- 1,000,000 a year. It closes a rotor pod of a toy quadcopter from below, backs up the motor and carries a landing leg.
- Datum: rotor axis, x toward the arm's tip, z = 0 at the seam with the arm, positive up. Sizes in mm.
- Arm: round pod 17 across with a nose to x 10.8. Along the motor its side walls stand 8.5 apart inside. Spigots 2.4 across and 0.6 long at (0, ±9.1) take 1.2 x 8 screws.
- Crown gear: 14.4 across, underside at z -3.5. Its boss, 3.9 across, ends at z -4.9. The shaft head, 3 across, ends at z -5.5.
- Motor: 7 across, x -8.6 to -24.6, axis at z -0.4. Its pinion, 4.1 across, reaches on to x -4. A foam pad 10 x 3.4 x 2 at x -16.4 must push the motor up, squeezed by 30%. The motor needs air.
- The arm's own cover starts at x -26.5, inner face at z -5.8.
- Leg: top face at z -7. Key 0.94 x 4.4 at x 3, and a hole for a 1.4 x 6 screw at x 5.2.
- A 1 m drop of 107 g may land on the leg.

The cover is a cup with a tongue, moulded in ABS. The cup encloses the gear, and the tongue, 1.2 mm thick, runs under the motor to meet the next cover. A lip at its end reaches 1.5 mm over that cover, which then holds it up.

A raised seat brings the pad's base to z -5.3. That leaves 1.4 mm for a 2 mm pad, the squeeze asked for. Two saddles stand 0.2 mm off the motor and catch it only in a knock. Six 1.5 mm holes lie just beside the pad for air.

The lugs have sockets for the arm's spigots, which take side loads off the thin screws. Screw heads sit in counterbores.

Above the leg the floor is thickened to 1.9 mm. More is risky, because the leg's screw head stands 1.15 mm above it and clears the gear by 0.4 mm in flight and 0.3 mm at rest. A slot takes the leg's key and stops it from turning.

The model, in CadQuery:

```python
"""Front pod cover. Here z = 0 is its underside, 7 below the seam with the arm."""

import math
import cadquery as cq

DRAFT = 1.0
PIN_DRAFT = 0.6
SHORT_CLEAR = 1.7
SLIM_HEAD_H, SLIM_CLEAR, SLIM_WELL = 1, 1.4, 2.45
ARM_WALL = 0.95
VENT_Y = 2.6
LOWER_VENT_X, LOWER_VENT_PITCH, LOWER_VENT_D = -16, 5, 1.5
COVER_SEAM_X = -26.5
COVER_HALF = 4.05
POD_R = 8.5
POD_SEAM = 7
POD_FLOOR = 1.2
POD_LUG_Y = 9.1
POD_LUG_D = 4.4
POD_SPIGOT_D = 2.4
POD_SPIGOT = 0.6
LEG_X = 5.2
LEG_TOP = 5.8
LEG_KEY_X = 3
LEG_SEAT = 1.9
MOTOR_D = 7
MOTOR_L = 16
MOTOR_X = -8.6
MOTOR_Z = 6.6
LOWER_SADDLES_X = (-9.5, -23.3)
MOTOR_PAD_X = -16.4
MOTOR_PAD_Z = 1.7
MOTOR_PAD_L = 10
MOTOR_PAD_W = 3.4


def slope(degrees):
    return math.tan(math.radians(degrees))


def oblong(x0, x1, y0, y1, r=0):
    plan = cq.Sketch().push([((x0 + x1) / 2, (y0 + y1) / 2)]).rect(x1 - x0, y1 - y0).reset()
    return plan.vertices().fillet(r).reset() if r else plan


def pod_nose(inset=0):
    """The nose's outline, moved in by inset."""
    return (
        oblong(2 + inset, 10.8 - inset, -6 + inset, 6 - inset)
        .vertices("<X").fillet(1.5 - inset).reset()
        .vertices(">X").fillet(3.5 - inset).reset()
    )


def pad(plan, z0, z1, draft=DRAFT):
    """An outline extruded from z0 to z1, narrowing by its draft on the way."""
    plane = cq.Plane((0, 0, z0), (1, 0, 0), (0, 0, math.copysign(1, z1 - z0)))
    return cq.Workplane(plane).placeSketch(plan).extrude(abs(z1 - z0), taper=draft)


def boss(d, z0, z1, draft=PIN_DRAFT):
    """A round boss or core pin of diameter d at z0, narrowing by its draft toward z1."""
    height = abs(z1 - z0)
    cone = cq.Solid.makeCone(
        d / 2,
        d / 2 - height * slope(draft),
        height,
        cq.Vector(0, 0, z0),
        cq.Vector(0, 0, math.copysign(1, z1 - z0)),
    )
    return cq.Workplane(obj=cone)


cover = boss(2 * POD_R, POD_SEAM, 0, DRAFT).edges("<Z").fillet(0.6)
nose = pad(pod_nose(), POD_SEAM, 0).faces("<Z").edges().fillet(0.6)
cover = cover.union(nose)
lug = boss(POD_LUG_D, POD_SEAM, 0)
for y in (POD_LUG_Y, -POD_LUG_Y):
    cover = cover.union(lug.translate((0, y, 0)))
cover = cover.union(pad(oblong(COVER_SEAM_X, -6, -COVER_HALF, COVER_HALF), 0, POD_FLOOR, 0))  # tongue under the motor

room = boss(2 * (POD_R - ARM_WALL), POD_SEAM + 0.1, POD_FLOOR, DRAFT).union(
    pad(pod_nose(POD_FLOOR), POD_SEAM + 0.1, POD_FLOOR)
)
cover = cover.cut(room)

# The opening in the pod cover's wall that the motor's pinion reaches through.
motor_gate = pad(oblong(-10.3, -4.7, -COVER_HALF - 0.3, COVER_HALF + 0.3), POD_SEAM + 1, POD_FLOOR, 2.3)
cover = cover.cut(motor_gate)

# Wells for the screws, and sockets for the arm's spigots.
screw_hole = (
    boss(SLIM_WELL + 2 * (SLIM_HEAD_H + 1) * slope(PIN_DRAFT), -1, SLIM_HEAD_H)
    .union(boss(SLIM_CLEAR + 0.05, SLIM_HEAD_H - 0.5, POD_SEAM - POD_SPIGOT))
    .union(boss(POD_SPIGOT_D + 0.12, POD_SEAM, POD_SEAM - POD_SPIGOT - 0.05, 5))
)
for y in (POD_LUG_Y, -POD_LUG_Y):
    cover = cover.cut(screw_hole.translate((0, y, 0)))

# saddles that catch the motor in a knock
motor_room = (
    cq.Workplane("YZ", origin=(MOTOR_X - MOTOR_L - 0.05, 0, MOTOR_Z))
    .circle((MOTOR_D + 0.4) / 2)
    .extrude(MOTOR_L + 0.1)
)
for x in LOWER_SADDLES_X:
    saddle = pad(
        oblong(x - 0.55, x + 0.55, -COVER_HALF + 0.3, COVER_HALF - 0.3), ARM_WALL - 0.3, MOTOR_Z - 1.6, PIN_DRAFT
    )
    cover = cover.union(saddle.cut(motor_room))

# the pad's seat
MOTOR_PAD_PLAN = oblong(-MOTOR_PAD_L / 2, MOTOR_PAD_L / 2, -MOTOR_PAD_W / 2, MOTOR_PAD_W / 2, 0.8)
cover = cover.union(pad(MOTOR_PAD_PLAN, POD_FLOOR, MOTOR_PAD_Z).translate((MOTOR_PAD_X, 0, 0)))

# room for the arm cover's gate mark
cover = cover.cut(pad(oblong(COVER_SEAM_X - 1, COVER_SEAM_X + 0.4, -1.3, 1.3), -0.1, POD_FLOOR, 0))
# a lip that the arm cover holds
cover = cover.union(pad(oblong(COVER_SEAM_X - 1.5, COVER_SEAM_X + 1.9, -2.5, 2.5), POD_FLOOR, 2 * POD_FLOOR, 0))

vents = (
    cq.Workplane("XY", origin=(LOWER_VENT_X, 0, -0.1))
    .rarray(LOWER_VENT_PITCH, 2 * VENT_Y, 3, 2)
    .circle(LOWER_VENT_D / 2)
    .extrude(POD_FLOOR + 0.1)
)
cover = cover.cut(vents)

# the leg's screw and key
cover = cover.union(
    pad(oblong(LEG_KEY_X - 1, LEG_X + LEG_TOP / 2 + 1.8, -5.2, 5.2, 2.6), POD_FLOOR - 0.1, LEG_SEAT)
)
cover = cover.cut(cq.Workplane("XY", origin=(LEG_X, 0, -0.1)).circle(SHORT_CLEAR / 2).extrude(LEG_SEAT + 0.1))
cover = cover.cut(pad(oblong(LEG_KEY_X - 0.55, LEG_KEY_X + 0.55, -2.3, 2.3), -0.1, LEG_SEAT, 0))

result = cover
```
